Steel band 25.4 mm wide and 0.5 to 0.76 mm thick is pulled with 10.7 kN by a hand tool, and this part must hold it against a fixed jaw, tighter as the pull grows, and let it go at a push of the thumb. From the pivot, an 8.88 mm pin across a pocket 24.5 mm wide, the jaw is a convex face of 61 mm radius centred 17 mm ahead and 72.5 mm above; the pocket's rear wall is 12 mm behind, the housing's underside is 13 mm below, and a 6 mm coil spring of 1 mm wire pushes forward with about 45 N from a point 26.5 mm behind, 4.5 mm above and, seen from behind, 1.5 mm to the right of the pocket's middle. The gap must open to 1.5 mm or more, friction on the jaw is about 0.15, the tool works in rain and grit, and 5,000 are made a year.

An eccentric does the tightening: an 11 mm radius centred 4.9 mm from the pivot, up and to the rear. On 0.76 mm band the contact is 4.6 mm off the pivot's line at a distance of 12.6 mm, a ratio of 0.37. Plain friction won't hold that, so teeth must bite, and the thumb sets them before the pull.

I mill ten vee gaps of 60° at 6° steps, a pitch of 1.15 mm, across 24 mm of width. They all open straight up, which rakes the teeth against the pull. The steel is 16MnCr5, case-hardened for the teeth over a tough core.

Casting by lost wax gives the cam, the curved thumb lever and a 3 mm radius ball pip, on which the spring's end rocks, in one piece. The spring acts about 6 mm above the pivot, so the thumb needs only some 4 N at 70 mm. At 22.5° the cam's back meets the wall with 1.8 mm open. The wall round the bore thins to 2.2 mm, away from the main load.

The model, in FreeCAD:

```python
"""Gripper, about its pivot: X runs to the rear, Y up, and Z across from the middle of its width.

SLOT_AT, the centre of the jaw's face, and PIVOT are measured from the housing's front, level with the spring's rear end.
CAM_Y is the spring's place along Z.
"""

from math import cos, radians, sin, tan
import FreeCAD as App
import Part
from FreeCAD import Vector

SLOT_AT = Vector(-3.5, 68, 0)
JAW_R = 61
PIVOT = Vector(13.5, -4.5, 0)
PIN_D = 9
CAM_Y = -1.5
CAM_R, CAM_W, CAM_BACK, BITE = 11, 24, 7.5, 16.5
CAM_AT = SLOT_AT + Vector(sin(radians(BITE)), -cos(radians(BITE)), 0) * (JAW_R + CAM_R) - PIVOT
TEETH, TOOTH_MID, TOOTH_STEP, TOOTH_VEE, TOOTH_STOCK = 10, 115, 6, 60, 0.3  # milled to sharp crests on CAM_R
PIP_AT, PIP_R = Vector(4.5, 5.8, 0), 3  # a ball seat on which the spring's end rocks
RELIEF_W, RELIEF_OFF, RELIEF_LEAN = 9, 1.2, 10  # clears the spring round the pip, square to it at half opening
THUMB_W, THUMB_NECK = 7, 5
THUMB_UNDER = [(-5, 0), (-5, -13), (1.5, -26), (12.5, -29.5), (25, -28), (37, -27.5), (48, -29.5), (67, -36)]
THUMB_OVER = [(71, -27), (60, -21.5), (48, -18), (30, -16.3)]
THUMB_RELIEF = (12, -18.3)  # lets the cam roll on as its teeth sink in


def tooth_gaps():
    """Roots of the vee gaps. All open straight up while the cam falls away to the front, which rakes the teeth against the band's pull."""
    angles = [radians(TOOTH_MID + (k - TEETH / 2) * TOOTH_STEP) for k in range(TEETH + 1)]
    crests = [CAM_AT + Vector(cos(a), sin(a), 0) * CAM_R for a in angles]
    flank = tan(radians(TOOTH_VEE / 2))
    return [
        (rear + front - Vector((rear - front).y * flank, (rear - front).x / flank, 0)) * 0.5
        for rear, front in zip(crests, crests[1:])
    ]


def spline(points, **tangents):
    curve = Part.BSplineCurve()
    curve.interpolate(Points=[Vector(x, y, 0) for x, y in points], **tangents)
    return curve.toShape()


def tangent_arc(start, tangent, end):
    """Arc from start to end that sets off along the unit vector tangent."""
    chord = end - start
    to_middle = tangent + chord * (1 / chord.Length)
    middle = start + to_middle * (chord.Length / to_middle.dot(to_middle))
    return Part.Arc(start, middle, end).toShape()


def round_uprights(shape, radius):
    return shape.makeFillet(radius, [e for e in shape.Edges if e.BoundBox.ZLength > 0.01])


def round_rims(shape, radius):
    return shape.makeFillet(radius, [e for e in shape.Edges if e.BoundBox.ZLength < 0.01])


def gripper_casting():
    under = spline(THUMB_UNDER)
    tip = tangent_arc(
        Vector(*THUMB_UNDER[-1], 0), under.tangentAt(under.LastParameter), Vector(*THUMB_OVER[0], 0)
    )
    over = spline(
        [*THUMB_OVER, THUMB_RELIEF],
        InitialTangent=tip.tangentAt(tip.LastParameter),
        FinalTangent=Vector(-1, 0, 0),
    )
    neck_start = Vector(THUMB_NECK + 5, THUMB_RELIEF[1], 0)
    neck_end = neck_start + Vector(-5, 5, 0)
    outline = Part.Wire([
        under,
        tip,
        over,
        Part.LineSegment(Vector(*THUMB_RELIEF, 0), neck_start).toShape(),
        tangent_arc(neck_start, Vector(-1, 0, 0), neck_end),
        Part.LineSegment(neck_end, Vector(THUMB_NECK, 0, 0)).toShape(),
        Part.LineSegment(Vector(THUMB_NECK, 0, 0), Vector(*THUMB_UNDER[0], 0)).toShape(),
    ])
    thumb = Part.Face(outline).extrude(Vector(0, 0, THUMB_W)).translated(Vector(0, 0, -THUMB_W / 2))
    thumb = round_rims(thumb, 1.2)

    # the cam and the boss round its pin are each rounded before they are joined
    behind = Part.makeBox(2 * CAM_R, 4 * CAM_R, 2 * CAM_W, Vector(CAM_BACK, -2 * CAM_R, -CAM_W))
    cam = Part.makeCylinder(CAM_R + TOOTH_STOCK, CAM_W, CAM_AT - Vector(0, 0, CAM_W / 2)).cut(behind)
    cam = round_rims(round_uprights(cam, 1.5), 0.8)
    boss = round_rims(Part.makeCylinder(CAM_BACK - 0.5, CAM_W, Vector(0, 0, -CAM_W / 2)), 0.8)

    relief = Part.makeBox(RELIEF_W, RELIEF_W, 2 * CAM_W, Vector(RELIEF_OFF, -RELIEF_W / 2, -CAM_W))
    relief = (
        round_uprights(relief, 0.8)
        .rotated(Vector(0, 0, 0), Vector(0, 0, 1), RELIEF_LEAN)
        .translated(PIP_AT)
    )
    pip = (
        Part.makeSphere(PIP_R)
        .rotated(Vector(0, 0, 0), Vector(0, 0, 1), 180)
        .translated(Vector(PIP_AT.x, PIP_AT.y, CAM_Y))
    )

    # the last fillet runs round the root of the thumb, where it leaves the cam
    casting = cam.fuse(boss).cut(relief).fuse(pip).fuse(thumb).removeSplitter()
    root_box = App.BoundBox(-8, -9, -4, 8, 0, 4)
    return casting.makeFillet(1, [e for e in casting.Edges if root_box.isInside(e.BoundBox)])


gripper = gripper_casting().cut(Part.makeCylinder(PIN_D / 2, 2 * CAM_W, Vector(0, 0, -CAM_W)))

gap_h = 1.5 / tan(radians(TOOTH_VEE / 2))
gap = Part.Face(
    Part.makePolygon([
        Vector(0, 0, -CAM_W),
        Vector(1.5, gap_h, -CAM_W),
        Vector(-1.5, gap_h, -CAM_W),
        Vector(0, 0, -CAM_W),
    ])
).extrude(Vector(0, 0, 2 * CAM_W))
for root in tooth_gaps():
    gripper = gripper.cut(gap.translated(root))

result = gripper
Part.show(result)
```
